- A light band along the left of a sweeper's dark upper covers, so that people see its outline in dim halls. It also hides the lower end of the joint between roof and hood. 300 a year.
- Datum: y ahead of the rear axle, z above the floor.
- It lies on two smooth, slightly curved covers that meet at y 676; the front one comes off for service.
- Lower limit: 1 mm above a seam line through y 404, z 884 that falls 23.5° forward.
- Front neighbour: an amber lens from y 1,044 on.
- Above it, a camera's bezel begins 80 mm from the seam line.
- Rain, sun and washing by hand.

The band carries no load; it only has to follow the surface and stay on. I form it from white ABS sheet with an ASA cap on its outer face, 2 mm thick in all, over the shape of the flank. Bare ABS would yellow and grow brittle in the sun. A flat strip would pull at its ends on a surface curved both ways.

It is 61 mm wide, which shows well and stays clear of the camera. It runs from y 408 to 1,041, so it covers the joint at y 676 and stops 3 mm short of the lens. The upper rear corner has a 28 mm radius, where a cloth would otherwise catch.

There are no holes. The front part is bonded to the removable cover, with 0.2 mm allowed for the glue. The tail needs a fixing that can be opened, so that the band leaves with that cover, and that fits the same 0.2 mm: double-sided tape of that thickness, with its removable side on the rear cover. The tail is peeled free before the front cover is lifted, and the tape is renewed when it no longer holds. Reclosable tape is well over 1 mm thick when closed, and would lift the tail.

The model, in build123d:

```python
"""Left belt strip."""

import math
from functools import cache
from build123d import *

KEEP = Mode.INTERSECT
X, Y, Z = Vector(1, 0, 0), Vector(0, 1, 0), Vector(0, 0, 1)
FLANK_X, FLANK_Y, FLANK_Z, FLANK_RZ, FLANK_RY, FLANK_BLEND = 462, 250, 310, (1980, 3600), 5900, 54
NOSE_Y, NOSE_Z, NOSE_RZ, NOSE_RX, NOSE_BLEND = 1275, 380, (830, 2400), 2000, 62
TAIL_Y, TAIL_Z, TAIL_RZ, TAIL_RX, TAIL_BLEND = -319, 450, (1400, 20000), 6600, 27
ROOF_Z, ROOF_Y, ROOF_RY, ROOF_RX, ROOF_BLEND = 1040, 370, (3300, 6400), 2000, 28
ARCH_Y, ARCH_Z, ARCH_R, ARCH_LIP, ARCH_DIP = 12, 150, 178, 85, 11
FENDER_R, FENDER_RUN, FENDER_RISE = 660, 80, 4
TUCK, TUCK_Z, TUCK_Y, TUCK_RUN = 16, 290, 990, 100  # the nose tucks in along its foot
BROW_Y, BROW_Z, BROW_SIZE, BROW_RISE = -194, 996, (60, 36), 9  # swelling round the rear camera
GRIP_Y, GRIP_SIZE, GRIP_DIP = -35, (32, 26), 7  # the service lid lifts straight off by a knob that stands in this dip
WALL = 4
TRIM = 2
SEAM = 2
BOND = 0.2
TAIL_SEAM = -165
LAMP_SEAM = 1042
PEAK = (404, 884)  # top cover, roof, belt and side panel meet here
BELT_SLOPE = 23.5
BELT_WIDTH = 62
BELT_END_R = 28


def outline(points):
    """A flat face through corners (u, v) or (u, v, radius)."""
    corners, legs = [Vector(*p[:2]) for p in points], []
    for k, (point, here) in enumerate(zip(points, corners)):
        back, on = (corners[k - 1] - here).normalized(), (corners[(k + 1) % len(corners)] - here).normalized()
        if len(point) > 2:
            half = math.radians(back.get_angle(on)) / 2
            run = point[2] / math.tan(half)
            legs.append([here + back * run, here + (back + on).normalized() * (point[2] / math.sin(half) - point[2]), here + on * run])
        else:
            legs.append([here])
    edges = []
    for leg, after in zip(legs, legs[1:] + legs[:1]):
        if len(leg) > 1:
            edges.append(Edge.make_three_point_arc(*leg))
        edges.append(Edge.make_line(leg[-1], after[0]))
    face = Face(Wire(edges))
    return face if face.normal_at().Z > 0 else -face


def side_plane(x):
    """Sketch plane (y, z) at x."""
    return Plane.YZ.offset(x)


def crown(offset, radius):
    ahead, behind = radius if isinstance(radius, tuple) else (radius, radius)
    return offset * offset / (2 * (ahead if offset > 0 else behind))


def ramp(t):
    t = min(max(t, 0), 1)
    return t * t * t * (10 - 15 * t + 6 * t * t)


def outside(x, y, z):
    """Positive outside the body, negative inside, and nought on its surface."""
    arch = ARCH_DIP * ramp((ARCH_R + ARCH_LIP - math.hypot(y - ARCH_Y, max(z - ARCH_Z, 0))) / (1.4 * ARCH_LIP)) * ramp((y - TAIL_SEAM + ARCH_LIP - 20) / 200)
    fender = FENDER_RISE * ramp((FENDER_R - math.hypot(y, z)) / FENDER_RUN) * ramp((y - FLANK_Y + FENDER_RUN) / FLANK_Y)
    tuck = TUCK * ramp((TUCK_Z - z) / TUCK_RUN) * ramp((y - TUCK_Y) / TUCK_RUN)
    flank = FLANK_X - crown(z - FLANK_Z, FLANK_RZ) - crown(y - FLANK_Y, FLANK_RY) - arch + fender - tuck
    nose = NOSE_Y - crown(z - NOSE_Z, NOSE_RZ) - crown(x, NOSE_RX) - tuck
    tail = TAIL_Y + crown(z - TAIL_Z, TAIL_RZ) + crown(x, TAIL_RX)
    roof = ROOF_Z - crown(y - ROOF_Y, ROOF_RY) - crown(x, ROOF_RX) - GRIP_DIP * math.exp(-(x / GRIP_SIZE[0]) ** 2 - ((y - GRIP_Y) / GRIP_SIZE[1]) ** 2)
    brow = BROW_RISE * math.exp(-(x / BROW_SIZE[0]) ** 2 - ((y - BROW_Y) ** 2 + (z - BROW_Z) ** 2) / BROW_SIZE[1] ** 2)
    beyond = ((x - flank) / FLANK_BLEND, (-x - flank) / FLANK_BLEND, (y - nose) / NOSE_BLEND, (tail - y) / TAIL_BLEND, (z - roof) / ROOF_BLEND)
    return ROOF_BLEND * math.log(sum(map(math.exp, beyond))) - brow


def normal(x, y, z, step=0.01):
    here = outside(x, y, z)
    slope = (outside(x + step, y, z) - here, outside(x, y + step, z) - here, outside(x, y, z + step) - here)
    size = math.hypot(*slope)
    return [s / size for s in slope]


def onto(start, way, depth=0, run=0):
    """Where a line from inside the body comes to lie at a depth under its surface."""
    start, way, levels = tuple(start), tuple(way), [depth] if run else dict.fromkeys((0, depth))

    def miss(run, depth):
        point = [s + w * run for s, w in zip(start, way)]
        return outside(*([p + depth * n for p, n in zip(point, normal(*point))] if depth else point))

    while run % 60 == 0 and miss(run, 0) < 0:
        run += 60
    for level in levels:
        last, last_miss = run - 5, miss(run - 5, level)
        while abs(now := miss(run, level)) > 1e-4:
            last, last_miss, run = run, now, run - now * (run - last) / (now - last_miss)
    return Vector(start) + Vector(way) * run


REGIONS = {"flank": ((-250, 420, 500), Z, X, (-54, 49), (-43, 45), 78, 57), "front": ((0, 560, 470), X, Y, (-30, 104), (-86, 86), 46, 61),
           "top": ((0, 150, 540), X, Z, (-68, 62), (-80, 80), 66, 81), "tail": ((0, 330, 520), X, -Y, (-52, 44), (-72, 72), 44, 101)}


@cache
def sections(region, depth):
    """The middle and the curve of each section of a region, at a depth under the surface."""
    pivot, axis, middle, fan, span, count, points = REGIONS[region]
    turns, found = [math.radians(span[0] + (span[1] - span[0]) * i / (points - 1)) for i in range(points)], []
    for k in range(count):
        out = middle.rotate(Axis((0, 0, 0), axis), fan[0] + (fan[1] - fan[0]) * k / (count - 1))
        hub, spots, runs = Vector(pivot) + out * 60, [], [0, 0]
        for t in turns:
            spots.append(onto(hub, [u * math.cos(t) + v * math.sin(t) for u, v in zip(out, axis)], depth, runs[-2] and 2 * runs[-1] - runs[-2]))
            runs.append(math.dist(hub, spots[-1]))
        found.append((hub, Edge.make_spline(spots, parameters=list(range(points)))))
    return found


@cache
def skin(region, top, bottom):
    """The layer of a region between two depths."""
    pairs = zip(sections(region, top), sections(region, bottom))
    return Solid.make_loft([Wire([a, Edge.make_line(a @ 1, b @ 1), b, Edge.make_line(b @ 0, a @ 0)]) for (_, a), (_, b) in pairs])


def panel(region, shape, view, top=0, bottom=WALL):
    """The part of the skin that lies within an outline, beyond the plane that this is drawn on."""
    with BuildPart() as cut:
        with BuildSketch(view):
            add(shape)
        extrude(amount=700)
        add(skin(region, top, bottom), mode=KEEP)
    return cut.part


def belt_z(y, up=0):
    """Height of the sloping seam that runs round the front, or of a line above it."""
    return PEAK[1] - (y - PEAK[0]) * math.tan(math.radians(BELT_SLOPE)) + up / math.cos(math.radians(BELT_SLOPE))


FLANK_VIEW = side_plane(FLANK_X - 200)
ON_TOP = (-BOND - TRIM, -BOND)  # belt and lenses lie on the covers


@cache
def make_right_belt_strip():
    start, end = PEAK[0] + WALL, LAMP_SEAM - SEAM / 2
    crest = start + BELT_WIDTH * math.sin(math.radians(BELT_SLOPE))
    corners = [(start, belt_z(start, SEAM / 2)), (crest, belt_z(crest, BELT_WIDTH), BELT_END_R), (end, belt_z(end, BELT_WIDTH)), (end, belt_z(end, SEAM / 2))]
    return panel("flank", outline(corners), FLANK_VIEW, *ON_TOP)


part = make_right_belt_strip()

with BuildPart() as twin:
    add(part)
    mirror(about=Plane.YZ, mode=Mode.REPLACE)

result = twin.part
```
